- Closes the open side of a robot arm's joint housing and carries a motor controller board.
- Datum: the joint's axis and the housing's rim; x toward the arm's tube.
- Rim: round, 50 mm radius about the axis, running on 100 mm wide to a flat end at x = 69. The wall is 6.5 mm thick, 14 mm at the flat end.
- M3 threads in the rim: (61, ±46.5), (16, ±46.5), (-21.8, ±41.1), (-43.7, ±15.9).
- Board: 48 × 44 × 1.6 mm, centred at x = 8, with holes at ±20 and ±18 mm from its centre. The bare board must lie within the cap, as leads fill the housing.
- The board gives off 7 W, through a soft pad that fills a 5 mm gap.
- Exposed to knocks, rain and water jets.
- One per robot, 60 robots a year.

A flat lid would leave the board among the leads, so this one is raised into a shallow box. It is milled from 6061, which also spreads the board's 7 W, and anodised.

A 3 mm flange follows the rim. The box on it is set in by 7 mm except at the flat end, which leaves a flat ledge for the heads of the eight M3 screws, and stands 15 mm high overall. Its hollow is 12 mm deep under a 3 mm roof. Spacers pressed into four 4.2 mm holes in the roof hold the board 5 mm below it, as the thermal pad needs. The board's far side is then 6.6 mm under the roof, well inside the hollow.

The walls are 4.5 mm thick, and solid for 14 mm at the flat end. A 3 mm chamfer round the top lets the arm slide off what it touches. Two set-ups do it, one from each side.

Fitted dry, the cap would let water jets in: its rim lies metal on metal, and the four spacers' holes and threads run right through the roof. So it goes on with a film of flange sealant under the flange, the spacers are pressed in with retaining compound round them, and the eight rim screws and the board's four get sealing thread locker. Whoever takes off the cap or the board cleans these joints and seals them afresh.

The model, in build123d:

```python
"""Shoulder cap."""

import math
from functools import cache
from build123d import *

def sin(degrees):
    return math.sin(math.radians(degrees))


def cos(degrees):
    return math.cos(math.radians(degrees))


def polar(radius, angle, x=0, y=0):
    return x + radius * cos(angle), y + radius * sin(angle)


def corners(dx, dy, x=0, y=0):
    return [(x + i * dx, y + j * dy) for i in (-1, 1) for j in (-1, 1)]


def both(points):
    """The points and their twins across the x axis."""
    return [(x, s * y) for x, y in points for s in ((1, -1) if y else (1,))]


def above(z, points=((0, 0),)):
    """Mouths of holes in a face that looks along +z."""
    return [Pos(x, y, z) for x, y in points]


CLEARANCE = {2: 2.4, 2.5: 2.9, 3: 3.4, 4: 4.5, 5: 5.5, 6: 6.6}
COUNTERBORE = {2: 4.4, 2.5: 5, 3: 6, 4: 8, 5: 9.5, 6: 11}
WALL = 6.5  # housing wall that takes a cover's M3 screws
RIM = WALL / 2 + 0.25  # from a cover's edge to its screws
AXIS_BOARD_HOLES = corners(20, 18)
STANDOFF_HOLE = 4.2
HOUSING_R = 50
HOUSING_TOP = 69
HOUSING_CAP = 15
HOUSING_BOARD = 8
HOUSING_SCREWS = both([(61, HOUSING_R - RIM), (16, HOUSING_R - RIM), polar(HOUSING_R - RIM, 118), polar(HOUSING_R - RIM, 160)])
DOWN = (Align.CENTER, Align.CENTER, Align.MAX)
CUT = Mode.SUBTRACT


def level(z):
    return Plane.XY.offset(z)


def outline(points, mode=Mode.ADD):
    """A polygon of (x, y), or of (x, y, radius) where the corner is rounded."""
    runs = []
    for k, corner in enumerate(points):
        here = Vector(*corner[:2])
        if len(corner) < 3:
            runs.append([here])
            continue
        back, on = ((Vector(*points[(k + step) % len(points)][:2]) - here).normalized() for step in (-1, 1))
        half = back.get_angle(on) / 2
        reach = corner[2] * cos(half) / sin(half)
        runs.append([here + back * reach, here + (back + on).normalized() * corner[2] * (1 / sin(half) - 1), here + on * reach])
    closed(runs, mode)


def closed(runs, mode):
    edges = []
    for run, following in zip(runs, runs[1:] + runs[:1]):
        if len(run) == 3:
            edges.append(Edge.make_three_point_arc(*run))
        if (run[-1] - following[0]).length > 1e-6:
            edges.append(Edge.make_line(run[-1], following[0]))
    add(Face(Wire(edges)), mode=mode)


def tongue(radius, end, corner=None, inset=0, mode=Mode.ADD):
    """Round about the origin, and square at x = end."""
    r, way = radius - inset, math.copysign(1, end)
    tail = (corner,) if corner else ()
    outline([(-way * r, way * r, r), (-way * r, -way * r, r), (end, -way * r, *tail), (end, way * r, *tail)], mode)


def drilled(places, diameter, depth):
    with Locations(*places):
        Cylinder(diameter / 2, depth, align=DOWN, mode=CUT)


def cleared(places, size, depth, sunk=0):
    """Clearance holes, counterbored if sunk."""
    drilled(places, CLEARANCE[size], depth)
    if sunk:
        drilled(places, COUNTERBORE[size], sunk)


def shifted(points, by):
    return [(x + by[0], y + by[1]) for x, y in points]


@cache
def make_shoulder_cap():
    with BuildPart() as cap:
        with BuildSketch():
            tongue(HOUSING_R, HOUSING_TOP, 1)
        extrude(amount=3)  # the flange goes on with a film of sealant
        with BuildSketch(level(3)):
            tongue(HOUSING_R, HOUSING_TOP, 4, inset=WALL + 0.5)
        extrude(amount=HOUSING_CAP - 3)
        chamfer(cap.edges().group_by(Axis.Z)[-1], 3)
        with BuildSketch():
            tongue(HOUSING_R, HOUSING_TOP - 14, 6.5, inset=WALL + 5)
        extrude(amount=HOUSING_CAP - 3, mode=CUT)
        cleared(above(3, HOUSING_SCREWS), 3, 3)
        drilled(above(HOUSING_CAP, shifted(AXIS_BOARD_HOLES, (HOUSING_BOARD, 0))), STANDOFF_HOLE, 3)  # retaining compound seals the spacers in them
    return cap.part


result = make_shoulder_cap()
```
